The base box of a bench furnace, 2,000 a year, carries the 80 N hot body, encloses the mains electrics and lets air cool them under a top near 70 °C. From its underside's centre (x right, y back, z up, mm) the front takes a 48 mm IEC 61554 controller at x−42 z32, 22×30 rockers at x20 and x51 and an M8 lamp at x−3, all z35; the rear, at z28, an M16 gland at x−66, keyed M12 fuse holder at x−38, M4 stud at x−16 and M4 relay screws at x1.2 and x48.8; the left wall, an over-temperature cut-out's M3 screws at y18 and y58, z17. The top takes M4 screws at (±36,−40), (±36,60), (−15,65), 9 mm passages at (0,10), (38.75,7), (53.75,13) and M3 threads at (0,−4), (0,24), (46.25,−13); a 166×177×1 cover, slotted to let air in, closes the bottom, screwed M4 at (±69,±78).

One sheet can make the top, four walls and the fixings for the cover. I take 1 mm DC01, punched flat because of its many holes, folded at one radius and powder coated. Masks keep the steel bare round the earth stud and, inside and out, where the relay sheds its heat through the rear wall to a heat sink. Welding the four corners ties the front and rear walls to the sides.

The box is 170 × 180 × 64 mm, which leaves 8 mm above and below the controller's front. The sides return inward as 24 mm ledges, set 1 mm up so that the cover lies flush. They have 5.4 mm holes for M4 clinch nuts.

Treated as one central load on a simply supported sheet, 80 N would bend the top about 1.5 mm. The five screws spread it, so the sag is less.

Panel cutouts are 0.2 mm or more over size for the coat: 45.4 mm square for the controller. Each side has eight upright slots, 13 × 3 mm. Seven more lie high in the rear wall, where warm air gathers under the top.

The model, in build123d:

```python
"""Housing. Its four corners are TIG welded, so that the front and rear walls hang on the sides.

The origin is the underside's centre. Names ending in _Z are heights above the bench, which is FOOT_H below it;
the top's holes are placed from the hot body's axis, AXIS_Y behind it.
"""

from build123d import *

T = 1  # the sheet; bent at an inside radius of one thickness
BASE_W, BASE_D, BASE_H = 170, 180, 64
FOOT_H = 8
FOOT_X, FOOT_Y = 69, 78
LEDGE = 24  # return flanges that take the cover
CORNER_GAP = 0.2  # as folded, before the weld fills it
VENT_L, VENT_W, VENT_PITCH, VENTS, VENT_Z = 13, 3, 17, 8, 45
OUTLET_PITCH, OUTLETS, OUTLET_Z = 20, 7, 65  # in the rear wall, they let the warm air out from under the top
METER_X, METER_Z, METER_CUT = -42, 40, 45.4  # IEC 61554 cutout for a 48 x 48 front; all panel holes leave 0.2 for the coat
LAMP_X, LAMP_HOLE = -3, 8.4
HEAT_X, POWER_X, SWITCH_Z, SWITCH_CUT = 20, 51, 43, (22.2, 30.2)
GLAND_X, GLAND_HOLE, FUSE_X, FUSE_HOLE, EARTH_X, REAR_Z = -66, 16.4, -38, 12.4, -16, 36  # rear wall
FUSE_NOTCH = 2.2  # keeps the holder from turning with its cap
CUTOUT_Y, CUTOUT_Z, CUTOUT_SCREWS = 38, 25, 40  # low on the left wall, in the incoming air
SINK_X = 25
RELAY_PITCH = 47.6
M3_CLEAR, M4_CLEAR, M3_CLINCH, M4_CLINCH, STUD_HOLE = 3.4, 4.5, 4.2, 5.4, 4
FEET = [(x * FOOT_X, y * FOOT_Y) for x in (-1, 1) for y in (-1, 1)]
RELAY_SCREWS = (-RELAY_PITCH / 2, RELAY_PITCH / 2)
REAR_HOLES = [(GLAND_X, GLAND_HOLE), (FUSE_X, FUSE_HOLE), (EARTH_X, STUD_HOLE)] + [(SINK_X + x, M4_CLEAR) for x in RELAY_SCREWS]
CUTOUT_HOLES = [CUTOUT_Y + s * CUTOUT_SCREWS / 2 for s in (-1, 1)]
AXIS_Y = 10
PILLAR_PITCH = (72, 100)
CAN_EARTH = (-15, 55)
BORE_R = 31.5
CHAMBER_WALL = 5
PROBE_SCREWS = 28
WIRE = 1
TAIL_BEND = 3
LEAD_D = 2.5
LEAD_PITCH = 15
PASSAGE = 9  # for the thermocouple and the sleeves of the heater's leads
BLOCK_Y = -23
CHAMBER_R = BORE_R + CHAMBER_WALL
COIL_R = CHAMBER_R + WIRE / 2
LAP_OFFSET = (WIRE + LEAD_D) / 2
LEADS = [(COIL_R + LAP_OFFSET, -TAIL_BEND), (COIL_R + LAP_OFFSET + LEAD_PITCH, TAIL_BEND)]
BLOCK_X = LEADS[0][0] + LEAD_PITCH / 2
PILLARS = [(x * PILLAR_PITCH[0] / 2, y * PILLAR_PITCH[1] / 2) for x in (-1, 1) for y in (-1, 1)] + [CAN_EARTH]
PROBE_NUTS = [(0, s * PROBE_SCREWS / 2) for s in (-1, 1)]
TOP_NUTS = [(BLOCK_X, BLOCK_Y), *PROBE_NUTS]
LOW = (Align.CENTER, Align.CENTER, Align.MIN)


def front(x, z):
    return Pos(x, -BASE_D / 2, z) * Rot(90, 0, 0)


def rear(x, z):
    return Pos(x, BASE_D / 2, z) * Rot(-90, 0, 0)


def left(y, z):
    return Pos(-BASE_W / 2, y, z) * Rot(90, -90, 0)


def folded(plane, width, t, *path):
    """A strip bent at a radius of t along its middle line, width wide about the plane."""
    with BuildPart() as strip:
        with BuildSketch(plane):
            with BuildLine():
                FilletPolyline(*path, radius=1.5 * t)
            trace(line_width=t)
        extrude(amount=width / 2, both=True)
    return strip.part


def service_holes(pillar_hole):
    """Holes in the top for the hot body's screws, the thermocouple and the lead sleeves."""
    with BuildSketch() as holes:
        with Locations((0, 0), *LEADS):
            Circle(PASSAGE / 2)
        with Locations(*PILLARS):
            Circle(pillar_hole / 2)
    return holes.sketch


x, y, top, low = (BASE_W - T) / 2, (BASE_D - T) / 2, BASE_H - T / 2, 1.5 * T
ledge, wall = BASE_W / 2 - LEDGE, BASE_H - 2 * T
with BuildPart() as housing:
    add(folded(Plane.XZ, BASE_D - 4 * T, T, (-ledge, low), (-x, low), (-x, top), (x, top), (x, low), (ledge, low)))
    add(folded(Plane.YZ, BASE_W - 4 * T, T, (-y, 0), (-y, top), (y, top), (y, 0)))
    for s in (-1, 1):  # below the bends the walls run on to close the corners
        add(folded(Plane.XZ, BASE_D - 2 * (T + CORNER_GAP), T, (s * ledge, low), (s * x, low), (s * x, wall)))
        with Locations((0, s * y, 0)):
            Box(BASE_W, T, wall, align=LOW)
    with BuildSketch(Plane.YZ):
        with Locations((0, VENT_Z - FOOT_H)), GridLocations(VENT_PITCH, 0, VENTS, 1):
            SlotOverall(VENT_L, VENT_W, rotation=90)
    extrude(amount=BASE_W, both=True, mode=Mode.SUBTRACT)
    with BuildSketch(front(0, -FOOT_H)):
        with Locations((METER_X, METER_Z)):
            Rectangle(METER_CUT, METER_CUT)
        with Locations((HEAT_X, SWITCH_Z), (POWER_X, SWITCH_Z)):
            Rectangle(*SWITCH_CUT)
        with Locations((LAMP_X, SWITCH_Z)):
            Circle(LAMP_HOLE / 2)
    extrude(amount=-T, mode=Mode.SUBTRACT)
    for at, d in REAR_HOLES:
        with Locations(rear(at, REAR_Z - FOOT_H)):
            Hole(d / 2, T)
    with BuildSketch(rear(0, -FOOT_H)):
        with Locations((FUSE_X, FUSE_HOLE / 2 - REAR_Z)):
            Rectangle(FUSE_NOTCH, FUSE_NOTCH)
        with Locations((0, -OUTLET_Z)), GridLocations(OUTLET_PITCH, 0, OUTLETS, 1):
            SlotOverall(VENT_L, VENT_W)
    extrude(amount=-T, mode=Mode.SUBTRACT)
    with Locations(*[left(at, CUTOUT_Z - FOOT_H) for at in CUTOUT_HOLES]):
        Hole(M3_CLEAR / 2, T)
    with BuildSketch(Pos(0, AXIS_Y, BASE_H)):
        add(service_holes(M4_CLEAR))
        with Locations(*TOP_NUTS):
            Circle(M3_CLINCH / 2)
    extrude(amount=-T, mode=Mode.SUBTRACT)
    with Locations(*[(a, b, 2 * T) for a, b in FEET]):
        Hole(M4_CLINCH / 2, T)

result = housing.part
```
